A cover is needed for the front of a toy robot's thigh. Under it is a sheet channel 30.1 mm wide outside, with 3 mm outer corner radii. Distances run from the hip axis, heights from the outer face of the channel's web.

The web runs from 25.5 to 49.5 mm and has two 2.3 mm holes at 31 mm, 8.5 mm each side of the middle. Behind each hole stands a post of the rear cover, which can take a thread. Screw heads on the channel's sides come down to 5 mm above the datum face.

When the robot folds into a rover, this face looks at the floor, and its knee end is the lowest point of the vehicle, about 10 mm up. Don't stand out more than 4.5 mm. Door strips will scrape it now and then. Quantity: 40,000 a year.

It carries no load, so it can be a shallow tray in moulded ABS, thin where it faces the floor. The plate is 1.6 mm thick and lies on the web.

Its sides turn up 2.8 mm round the channel's corners, below the screw heads, with about 0.2 mm of room to the flanges. The knee end is closed and the hip end open. The tray starts at 26.5 mm, 1 mm inside the web's end, so it takes no space that the channel leaves free at the hip.

Two screws go through cover and web into the rear cover's posts, so one pair holds both covers. Two lengthwise ribs stand 3.2 mm from the web. Their knee ends are nearer the floor than the screw heads, so a door strip scrapes plain plastic, not the heads. A low tapered panel lies between the ribs.

CAD program (CadQuery, mm):

```python
"""Thigh front."""

import cadquery as cq

WALL = 1.6  # shells
DRAFT = 1  # degrees
M2_CLEAR = 2.3
THIGH = 62
THIGH_WEB = 25.5
THIGH_SCREWS = [(THIGH / 2, -8.5), (THIGH / 2, 8.5)]

THIGH_COVER = (THIGH_WEB + 1, THIGH - 10.5)
THIGH_RIM = 2.8


def thigh_front_body(wall):
    (start, end), half = THIGH_COVER, 16.7 - 0.9 * wall
    start, end = start - bool(wall), end - wall
    top, bottom = THIGH_RIM + bool(wall) * 0.1, wall - WALL
    profile = cq.Sketch().rect(end - start, 2 * half).vertices(">X").fillet(2.2 - wall).reset()
    return (
        cq.Workplane("XY", origin=((start + end) / 2, 0, top))
        .placeSketch(profile)
        .extrude(bottom - top, taper=DRAFT)
    )


start, end = THIGH_COVER
ribs = (
    cq.Workplane("XY", origin=(0, 0, -WALL))
    .pushPoints([((start + end - 3) / 2, y) for y in (-12, 12)])
    .rect(end - start - 5, 2.4)
    .extrude(-WALL, taper=10)
)
pad = (
    cq.Workplane("XY", origin=(0, 0, -WALL))
    .polyline([(start + 4, -5), (end - 3, -2), (end - 3, 2), (start + 4, 5)])
    .close()
    .extrude(-0.8, taper=30)
)
screws = (
    cq.Workplane("XY", origin=(0, 0, 1))
    .pushPoints(THIGH_SCREWS)
    .circle(M2_CLEAR / 2)
    .extrude(-4)
)

cover = (
    thigh_front_body(0)
    .union(ribs)
    .union(pad)
    .cut(thigh_front_body(WALL))
    .cut(screws)
)

result = cover
```
